A small hood with two rod antennas stands on the drone's roof, near the front. The roof there is 3 mm polycarbonate and overhangs. If a sleeve or branch catches an antenna, about 20 N at its tip, the hood's two screws would bear on two small spots of that sheet. We want a backing piece under the roof to spread their pull.

Measure forward from the roof's centre. The screws are 2.9 mm tapping screws, 14 mm either side of the middle line and 90 mm forward. They go up through your piece and the roof into the hood. Behind them the canopy's front panel slopes up to the roof; 3 mm below the roof its outer face is 82.4 mm forward. The roof's front edge is at 170 mm. At 119 mm the roof is still 134 mm wide.

It sits outdoors in sun, ash and drizzle. 40 a year.

A flat plate is enough, milled from 3 mm polycarbonate sheet, since a laser would char its edges. That is the roof's own material and thickness, so the two expand alike and the roof is doubled where the screws pull.

The plate is a slot shape, 92 × 34 mm with round ends. It reaches 32 mm beyond each screw sideways, the way the rods' pull tips the hood.

Its rear edge is set by the canopy. It lies 85 mm forward, 2.6 mm ahead of the sloping panel, and still leaves 3.4 mm of material behind the screw holes. The rest of the width therefore goes forward, to 119 mm, well inside the roof's edge. Two 3.2 mm holes let the screws pass freely, so they draw plate, roof and hood together.

The model, in FreeCAD:

```python
"""Pod plate."""

import FreeCAD as App
import Part
from FreeCAD import Vector

ROOF_T = 3
POD_Y = -104
POD_SCREW_X = 14

POD_SCREWS = [(s * POD_SCREW_X, POD_Y + 14) for s in (-1, 1)]


def pod_plate_flat():
    y = POD_Y + 2
    r = 34 / 2
    x = 92 / 2 - r
    outline = Part.Wire([
        Part.LineSegment(Vector(-x, y - r, 0), Vector(x, y - r, 0)).toShape(),
        Part.Arc(Vector(x, y - r, 0), Vector(x + r, y, 0), Vector(x, y + r, 0)).toShape(),
        Part.LineSegment(Vector(x, y + r, 0), Vector(-x, y + r, 0)).toShape(),
        Part.Arc(Vector(-x, y + r, 0), Vector(-x - r, y, 0), Vector(-x, y - r, 0)).toShape(),
    ])
    return Part.Face(outline)


def make_pod_plate():
    plate = pod_plate_flat().extrude(Vector(0, 0, ROOF_T))
    screws = [Part.makeCylinder(3.2 / 2, ROOF_T + 2, Vector(x, y, -1)) for x, y in POD_SCREWS]
    return plate.cut(screws)


result = make_pod_plate()
Part.show(result)
```
